- Carries the magnet by which a chip reads a motor shaft's angle, and drives a second, geared magnet that tells the shaft's turns apart.
- Datum: shoulder at the shaft's rear end; heights run rearward.
- Shaft tail: 4 mm diameter, 3.3 mm long, knurled, with a flat 1.5 mm from the axis.
- Magnet: 6 mm diameter, 2 mm thick. The chip's face is at 6.8 and wants about 1 mm of air.
- Mating wheel: 27 teeth, module 0.5, 20°, axis 12.75 mm away, teeth from 2.3 to 5.8.
- A fixed boss with a 10 mm hole surrounds the tail up to 1.3.
- 1,755 rpm, almost no torque, warm dry air.
- It goes on after the fixed boss is in place, pushed from behind. 6,000 a year.

The wheel and the centre distance fix the teeth: 2 × 12.75 / 0.5 − 27 = 24. With almost no torque, moulded PA6 is enough. It runs without grease beside the electronics and grips the knurl without a screw.

The bore is 0.08 mm smaller than the tail and has its flat, so the pinion can't slip round on the shaft. A cone at the mouth guides it on. The hub is 7 mm across at its front end and turns freely inside the boss.

The magnet lies in a pocket 6.12 mm wide and 2 mm deep in the rear face, which ends at 5.8 and leaves 1 mm to the chip. It must be glued in: the round pocket has 0.12 mm of play and alone would let it turn and lose its zero. About 2.3 mm of plastic stands between pocket and tooth roots. The teeth are thinned by 0.1 mm, so the gears stay free when nylon swells with damp.

The part in build123d (millimetres):

```python
"""Encoder pinion. Nylon pinion on the motor shaft's knurled tail; it holds the magnet that shows the shaft's angle.

z runs rearward; the shaft's shoulder, from which the brief counts its heights, is at z = 41 (TAIL_Z).
"""

from math import acos, cos, degrees, pi, radians, sin, tan
from build123d import *

LEAD_IN = 0.3
MODULE = 0.5
PRESSURE_ANGLE = 25
TAIL_D = 4
TAIL_FLAT = 1.5
TAIL_Z = 41
BOSS_DRAFT = 2
PINION_TEETH = 24
ENCODER_PRESSURE_ANGLE = 20
ENCODER_BACKLASH = 0.1
ENCODER_Z = 43.3
ENCODER_END = 46.8
SENSOR_MAGNET = (6, 2)
MAGNET_PLAY = 0.12
PLASTIC_PRESS = 0.08
PINION_HUB_D = 7
UP = (Align.CENTER, Align.CENTER, Align.MIN)


def lean(length, angle):
    return length * tan(radians(angle))


def polar(r, angle):
    return r * cos(radians(angle)), r * sin(radians(angle))


def level(z):
    return Plane.XY.offset(z)


def half_section(*corners):
    """The section of a round piece from its corners (r, z); a third number is the corner's radius."""
    with BuildSketch(Plane.XZ, mode=Mode.PRIVATE) as section:
        with BuildLine():
            Polyline(*[corner[:2] for corner in corners], close=True)
        make_face()
        for r, z, radius in (corner for corner in corners if len(corner) == 3):
            fillet(section.vertices().sort_by_distance((r, z, 0))[0], radius)
    return section.sketch


def tip_diameter(teeth, shift=0):
    return MODULE * (teeth + 2 + 2 * shift)


def flank_angle(teeth, shift, thinning, pressure_angle, r):
    """Degrees from the middle of an involute tooth to its flank at the radius r."""
    alpha, pitch_r = radians(pressure_angle), MODULE * teeth / 2
    roll = acos(min(1, pitch_r * cos(alpha) / r))
    thickness = MODULE * (pi / 2 + 2 * shift * tan(alpha)) - thinning
    return degrees(thickness / (2 * pitch_r) + tan(alpha) - alpha - tan(roll) + roll)


def gear_outline(teeth, shift, thinning, root_d=None, tip_d=None, pressure_angle=PRESSURE_ANGLE):
    """Involute teeth, the first on +x."""
    tip, root = (tip_d or tip_diameter(teeth, shift)) / 2, (root_d or tip_diameter(teeth, shift) - 4.5 * MODULE) / 2
    start = max(root, MODULE * teeth / 2 * cos(radians(pressure_angle)))
    flank = [(r, flank_angle(teeth, shift, thinning, pressure_angle, r)) for r in (start, 0.6 * start + 0.4 * tip, tip)]
    foot, step = flank[0][1], 360 / teeth
    with BuildLine(mode=Mode.PRIVATE) as tooth:
        for side in (-1, 1):
            ThreePointArc(*[polar(r, side * a) for r, a in flank])
            if start > root:
                Line(polar(root, side * foot), polar(start, side * foot))
        ThreePointArc(*[polar(tip, k * flank[-1][1]) for k in (-1, 0, 1)])
        ThreePointArc(*[polar(root, a) for a in (foot, step / 2, step - foot)])
    return Face(Wire([edge.rotate(Axis.Z, k * step) for k in range(teeth) for edge in tooth.wire().edges()]))


def encoder_teeth(teeth):
    return gear_outline(teeth, 0, ENCODER_BACKLASH, pressure_angle=ENCODER_PRESSURE_ANGLE).moved(Pos(0, 0, ENCODER_Z))


def boss(d, foot, top, angle=BOSS_DRAFT, edge=0, blend=0):
    """A cast boss of diameter d at its top, with radii at its edge and at its foot."""
    r, sunk = d / 2 + lean(abs(top - foot), angle), foot + (0.2 if foot > top else -0.2)
    base = [(0, sunk), (r + 2 * blend, sunk), (r + 2 * blend, foot), (r, foot, blend)] if blend else [(0, foot), (r, foot)]
    with BuildPart(mode=Mode.PRIVATE) as part:
        revolve(half_section(*base, (d / 2, top, edge) if edge else (d / 2, top), (0, top)), Axis.Z)
    return part.part


def magnet_pocket():
    with BuildPart(mode=Mode.PRIVATE) as pocket:
        r, floor = (SENSOR_MAGNET[0] + MAGNET_PLAY) / 2, ENCODER_END - SENSOR_MAGNET[1]
        revolve(half_section((0, floor), (r, floor), (r, ENCODER_END - LEAD_IN), (r + LEAD_IN, ENCODER_END), (0, ENCODER_END)), Axis.Z)
    return pocket.part


bore = (TAIL_D - PLASTIC_PRESS) / 2
with BuildPart() as pinion:
    extrude(encoder_teeth(PINION_TEETH), ENCODER_END - ENCODER_Z, (0, 0, 1))
    add(boss(PINION_HUB_D, ENCODER_Z, TAIL_Z))
    with BuildSketch(level(TAIL_Z)):
        Circle(bore)
        with Locations((TAIL_FLAT, 0)):
            Rectangle(TAIL_D, TAIL_D, align=(Align.MIN, Align.CENTER), mode=Mode.SUBTRACT)
    extrude(amount=ENCODER_END - TAIL_Z, mode=Mode.SUBTRACT)
    with Locations((0, 0, TAIL_Z)):
        Cone(bore + LEAD_IN, 0, bore + LEAD_IN, align=UP, mode=Mode.SUBTRACT)
    add(magnet_pocket(), mode=Mode.SUBTRACT)

result = pinion.part
```
